- Job: the operator's panel along the front top edge of a benchtop glue robot; it holds four push buttons and an emergency stop.
- Datum: x from the machine's middle, y back from the front panel's face, z up from the bench.
- End plates lie at x ±340, with 4.5 mm holes at (y 33, z 124.5) and (y −4, z 82).
- The front panel below is 2.5 mm thick, y 0 to 2.5. Its top edge, at z 62, must be held and hidden.
- The deck behind starts at y 45.5, with its top at z 130.7.
- Buttons: 19 mm necks at x −160, 119, 171 and 275. Stop: 16 mm neck at x 223, head 32 mm across. All reach up to 32 mm behind the face and are held by nuts.
- An M4 earth terminal is needed inside, near x 300.
- A standing operator must see and strike the stop.
- 300 a year.

The section is the same from end to end, so I extrude it in 6063-T6 and saw it to 680 mm. Only holes remain to be made.

The face slopes at 45 degrees, so a standing operator looks onto the buttons and pushes down and back against the machine. The slope is 55 mm long before its corners are rounded, which takes the 32 mm stop head. Its wall is 3 mm, thin enough for the nuts, and the holes have 0.2 mm of play.

A groove 3.1 mm wide takes the front panel's edge with 0.3 mm on each side and 0.5 mm above. It overlaps the panel by 4 mm, so the joint needs no screws and no gap shows.

Two solid ribs in the section give the end screws their M4 threads. The lower rib also has a flat at y = 2 for the earth terminal. That pad is masked when the rest is anodised, because the oxide would insulate it.

The model, in OpenSCAD:

```openscad
// Console.

$fn = 96;

PITCH = 0.7;  // M4
RUN_OUT = 3;
BASE_W = 680;
DECK_Z = 131;
HALF = BASE_W / 2;
CONSOLE_D = 45;
NOSE = 10;
NOSE_TOP = 92;
NOSE_LOW = 69;
CHIN_Z = 58;
CONSOLE_T = 3;
SLOPE = 45;
BROW_Y = DECK_Z - NOSE_TOP - NOSE;
PANEL_T = 2.5;
PANEL_TOP = 62;
SEAM = 0.5;
BUTTON_X = [-160, 119, 171, 275];
STOP_X = 223;
BUTTON_UP = 30;
BUTTON_HOLE = 19;
STOP_HOLE = 16;
CONSOLE_PORTS = [[33, 124.5], [-4, 82]];
CONSOLE_EARTH_AT = [300, CONSOLE_PORTS[1][1]];
CONSOLE_PAD = 2;  // y of the rib behind the console's nose
EPS = 0.01;

function xy(p) = [p[0], p[1]];
function unit(v) = v / norm(v);

// The points of one corner (a, b) or (a, b, radius) of an outline.
function turn(before, corner, after) =
    len(corner) < 3 ? [corner] :
    let (
        c = xy(corner),
        r = corner[2],
        a = unit(xy(before) - c),
        b = unit(xy(after) - c),
        half = acos(a * b) / 2,
        middle = c + unit(a + b) * r / sin(half),
        u = -unit(a + b),
        v = unit(b - a),
        sweep = 90 - half,
        steps = ceil($fn * sweep / 180)
    )
    [for (i = [0:steps])
        let (t = sweep * (2 * i / steps - 1))
        middle + r * (u * cos(t) + v * sin(t))];

module profile(corners) {
    n = len(corners);
    polygon([for (i = [0:n - 1])
        each turn(corners[(i + n - 1) % n], corners[i], corners[(i + 1) % n])]);
}

// A blind tapped hole, down from the origin.
module tap(m, depth) {
    translate([0, 0, -depth])
        cylinder(d = m, h = depth + EPS);
    drilled = depth + RUN_OUT * PITCH;
    translate([0, 0, -drilled])
        cylinder(d = m - PITCH, h = drilled + EPS);
}

CONSOLE_FACE = [[BROW_Y, DECK_Z, 6], [-NOSE, NOSE_TOP, 6], [-NOSE, NOSE_LOW, 8], [-2, CHIN_Z]];
CONSOLE_SECTION = [
    [CONSOLE_D, DECK_Z], each CONSOLE_FACE,
    // groove for the front panel
    [-0.3, CHIN_Z], [-0.3, PANEL_TOP + SEAM], [PANEL_T + 0.3, PANEL_TOP + SEAM],
    [PANEL_T + 0.3, CHIN_Z], [5, CHIN_Z], [5, 65],
    // lower screw port and earth pad
    [-3.4, 65], [-7, 70], [-7, 77], [CONSOLE_PAD, 77, 0.5], [CONSOLE_PAD, 87, 0.5], [-7, 87], [-7, 90.76],
    // upper screw port
    [29, 126.76], [29, 120.5, 2], [37, 120.5, 2], [37, DECK_Z - CONSOLE_T], [CONSOLE_D, DECK_Z - CONSOLE_T]
];
NECK_PLAY = 0.2;

module slope_hole(x, d) {
    translate([0, -NOSE, NOSE_TOP])
        rotate([SLOPE, 0, 0])
            translate([x, BUTTON_UP, -CONSOLE_T - 1])
                cylinder(d = d + NECK_PLAY, h = CONSOLE_T + 1 + EPS);
}

module console() {
    difference() {
        rotate([90, 0, 90])
            linear_extrude(BASE_W, center = true)
                profile(CONSOLE_SECTION);

        for (x = BUTTON_X)
            slope_hole(x, BUTTON_HOLE);
        slope_hole(STOP_X, STOP_HOLE);

        for (side = [-1, 1], p = CONSOLE_PORTS)
            translate([side * HALF, p[0], p[1]])
                rotate([0, side * 90, 0])
                    tap(4, 8);

        translate([CONSOLE_EARTH_AT[0], CONSOLE_PAD, CONSOLE_EARTH_AT[1]])
            rotate([-90, 0, 0])
                tap(4, 6.5);
    }
}

console();
```
